Between the bevel stage and the last helical stage of a gearbox runs this cross shaft. Use the bevel axis as zero, with plus towards the bevel wheel; sizes in mm.

- Taper bearings: bore 25, inner rings 18 wide, inner faces at ±65.75.
- Bevel wheel: bore 32, at 20 to 65.75, key 10 x 8 x 36, pressed on.
- Final wheel: 70 teeth, module 2.5, helix 15° left-hand, profile shift -0.3, centres 110, face -45 to 5. This shaft needs 15 teeth.

The shaft is pushed into the bevel wheel from the minus side, where nobody can turn the wheel to find the key once the fit grips. For service it is drawn out the same way with about 28 kN.

Worst torque is 193 N m, reversing, with 9.9 kN at the final teeth. It runs in oil; 1,500 a year.

A loose pinion won't work here. The root is 34 mm, and a 25 mm bore with a keyway would leave about 1 mm of rim. So the teeth are cut on the shaft, in 20MnCr5, turned, hobbed, case hardened and ground.

The teeth run from -48 to 20 mm, well past the mating face, because their ends are the shoulder for the bevel wheel. The 32 mm lengths on both sides lie below the tooth root, which lets the hob run out.

The wheel seat has 0.02 mm of interference up to 52 mm. From there to its end it is eased by 0.1 mm. The key reaches to 62 mm, so it enters the keyway 10 mm before the fit grips.

The minus end has an M12 thread, 24 mm deep, for the puller. At the keyseat a 27 mm circle is left, and the torque alone puts 50 MPa of shear on it.

The model, in build123d:

```python
"""Countershaft."""

from collections import namedtuple
from math import acos, atan, cos, degrees, pi, radians, sin, tan
from build123d import *

BREAK = 0.5  # edge break round the machined faces and at the mouths of the holes
SCREW_D = 10
SCREW_PITCH = 1.5
THREAD_L = 18
Gear = namedtuple("Gear", "module teeth shift helix thinned")  # each tooth is thinned by half the backlash
PRESSURE_ANGLE = 20
HOB_TIP = [(-1, 1), (-0.75, 0.25), (0, 0), (0.75, 0.25), (1, 1)]  # shape of the root: across the gap, up the fillet
FINAL_CENTRES = 110


def helical_pair(module, pinion, wheel, shift, centres, backlash):
    helix = degrees(acos(module * (pinion + wheel) / 2 / centres))
    return Gear(module, pinion, shift, helix, backlash / 2), Gear(module, wheel, -shift, -helix, backlash / 2)


FINAL_PINION, FINAL_WHEEL = helical_pair(2.5, 15, 70, 0.3, FINAL_CENTRES, 0.28)
Taper = namedtuple("Taper", "bore outside width cone cup")
Key = namedtuple("Key", "width height length in_shaft in_hub")
EndHole = namedtuple("EndHole", "d pitch depth mouth")
COUNTER_BEARING = Taper(25, 52, 19.25, 18, 16)
LIP_LEAD = (1.7, 3)  # lead-in of a seal track: across, along
BEVEL_KEY = Key(10, 8, 36, 5, 3.3)
PULLER_HOLE = EndHole(12, 1.75, 24, 14)
EDGE, RELIEF, RELIEF_R = 1, 0.3, 0.8  # chamfers, and DIN 509 E reliefs at the shoulders
CENTRE_DEPTH = 4.5  # 60 degree centre holes
M6 = 0.016
PRESS = 0.02
P9 = 0.03
EASED = 0.1  # off a shaft where a tight hub or bearing passes over it
COUNTER_CUP_Z, COUNTER_SEAT_D, COUNTER_END = 85, 32, 84
COUNTER_CONE_Z = COUNTER_CUP_Z - COUNTER_BEARING.width
BEVEL_HUB = (20, COUNTER_CONE_Z)
BEVEL_PILOT_Z = 52
FINAL_FACE = (-45, 5)
FINAL_PINION_FACE = (FINAL_FACE[0] - 3, BEVEL_HUB[0])
BEVEL_KEY_Z = 44


def revolved(outline):
    """A solid about z from its half section: (r, z), or (r, z, radius) at a rounded corner."""
    with BuildPart() as part:
        with BuildSketch(Plane.XZ) as section:
            Polygon(*[p[:2] for p in outline], align=None)
            for r, z, radius in [p for p in outline if len(p) == 3]:
                fillet(section.vertices().sort_by_distance((r, z, 0))[0], radius)
        revolve(axis=Axis.Z)
    return part.part


def stepped(start, steps, stock=0):
    """Outline of a shaft from its steps, (diameter, end), with "ground", "track", "toothed" or "waist" after some. Stock lies on the ground ones."""
    outline = []
    for k, (d, end, *kind) in enumerate(steps):
        r = d / 2 + stock * ("ground" in kind)
        for z, way, other in (start, 1, steps[k - 1:k]), (end, -1, steps[k + 1:k + 2]):
            step = (d - other[0][0]) / 2 if other else d
            if abs(step) < EASED:
                corner = [(r, z + way * EDGE * (step > 0))]
            elif step > 0 and "track" in kind:
                corner = [(d / 2 - LIP_LEAD[0], z), (r, z + way * LIP_LEAD[1] * (1 + (r - d / 2) / LIP_LEAD[0]))]
            elif step > 0 and "toothed" not in kind:
                edge = step if other and "waist" in other[0] else min(EDGE, step / 2.5)
                corner = [(d / 2 - edge, z), (r, z + way * (edge + r - d / 2))]
            elif "ground" in kind:
                foot = d / 2 - RELIEF
                corner = [(foot, z, RELIEF_R), (foot, z + way * 1.5), (r, z + way * (1.5 + 3 * (r - foot)))]
            else:
                corner = [] if "waist" in kind else [(r, z)]
            outline += corner[::way]
        start = end
    return outline


def centred(outline):
    """Closes a shaft's outline with a centre hole at each end."""
    z0, z1, r = outline[0][1], outline[-1][1], CENTRE_DEPTH * tan(radians(30))
    return [(0, z0 + CENTRE_DEPTH), (r, z0), *outline, (r, z1), (0, z1 - CENTRE_DEPTH)]


def tapped(depth=THREAD_L, d=SCREW_D, pitch=SCREW_PITCH):
    """A blind tapped hole that runs down from z = 0."""
    core, drilled = (d - pitch) / 2, depth + 3 * pitch
    return revolved([(0, 0), (d / 2 + BREAK, 0), (d / 2, -BREAK), (d / 2, -depth), (core, -depth), (core, -drilled), (0, -drilled - core * tan(radians(20)))])


def end_hole(hole, z):
    """A tapped centre in the end of a shaft that looks to -z."""
    centre = revolved([(0, 0), (hole.mouth / 2, 0), (0, -hole.mouth / 2 / tan(radians(30)))])
    return Pos(0, 0, z) * Rot(180, 0, 0) * (tapped(hole.depth, hole.d, hole.pitch) + centre)


def key_place(key, d, z):
    """The floor of a keyseat, which faces +x on its shaft."""
    return Plane((d / 2 - key.in_shaft, 0, z), x_dir=(0, 0, 1), z_dir=(1, 0, 0)).location


def keyseat(key, d, z):
    with BuildPart() as seat:
        with BuildSketch(key_place(key, d, z)):
            SlotOverall(key.length, key.width - P9)
        extrude(amount=key.height)
    return seat.part


def pitch_radius(gear):
    return gear.module * gear.teeth / 2 / cos(radians(gear.helix))


def tip_diameter(gear):
    return round(2 * (pitch_radius(gear) + gear.module * (1 + gear.shift)), 1)


def polar(r, angle):
    return r * cos(angle), r * sin(angle)


def helical_teeth(gear, z0, z1, middle):
    """A toothed disc from z0 to z1; at z = middle a tooth points along +x."""
    m, r, normal = gear.module, pitch_radius(gear), radians(PRESSURE_ANGLE)
    across = atan(tan(normal) / cos(radians(gear.helix)))
    base, root, tip = r * cos(across), r - m * (1.25 - gear.shift), tip_diameter(gear) / 2
    foot, pitch, twist = max(base, root + 0.4 * m), 2 * pi / gear.teeth, tan(radians(gear.helix)) / r
    involute = lambda angle: tan(angle) - angle
    half = lambda at: (pi / 2 + 2 * gear.shift * tan(normal) - gear.thinned / m) / gear.teeth + involute(across) - involute(acos(base / at))
    radii = [foot + (tip - foot) * (k / 4) ** 1.5 for k in range(5)]
    with BuildSketch() as section:
        with BuildLine():
            for k in range(gear.teeth):
                turn = k * pitch + twist * (z0 - middle)
                rising, falling = ([polar(at, turn + side * half(at)) for at in radii] for side in (-1, 1))
                Spline(*rising)
                RadiusArc(rising[-1], falling[-1], -tip)
                Spline(*falling)
                Spline(*[polar(root + up * (foot - root), turn + pitch / 2 + side * (pitch / 2 - half(foot))) for side, up in HOB_TIP])
        make_face()
    return Solid.extrude_linear_with_rotation(section.face().moved(Pos(0, 0, z0)), (0, 0, z0), (0, 0, z1 - z0), degrees(twist * (z1 - z0)))


def countershaft_outline(body_d, stock=0):
    journal = COUNTER_BEARING.bore + M6
    return stepped(-COUNTER_END, [(journal, -COUNTER_CONE_Z, "ground"), (COUNTER_SEAT_D, FINAL_PINION_FACE[0]), (body_d, FINAL_PINION_FACE[1], "toothed"),
                                  (COUNTER_SEAT_D + PRESS, BEVEL_PILOT_Z, "ground"), (COUNTER_SEAT_D - EASED, BEVEL_HUB[1] - 0.5, "ground"),
                                  (journal, COUNTER_END, "ground")], stock)


with BuildPart() as shaft:
    add(revolved(centred(countershaft_outline(COUNTER_SEAT_D + 1.5))))
    add([keyseat(BEVEL_KEY, COUNTER_SEAT_D, BEVEL_KEY_Z), end_hole(PULLER_HOLE, -COUNTER_END)], mode=Mode.SUBTRACT)
    add(helical_teeth(FINAL_PINION, *FINAL_PINION_FACE, 0))

result = shaft.part
```
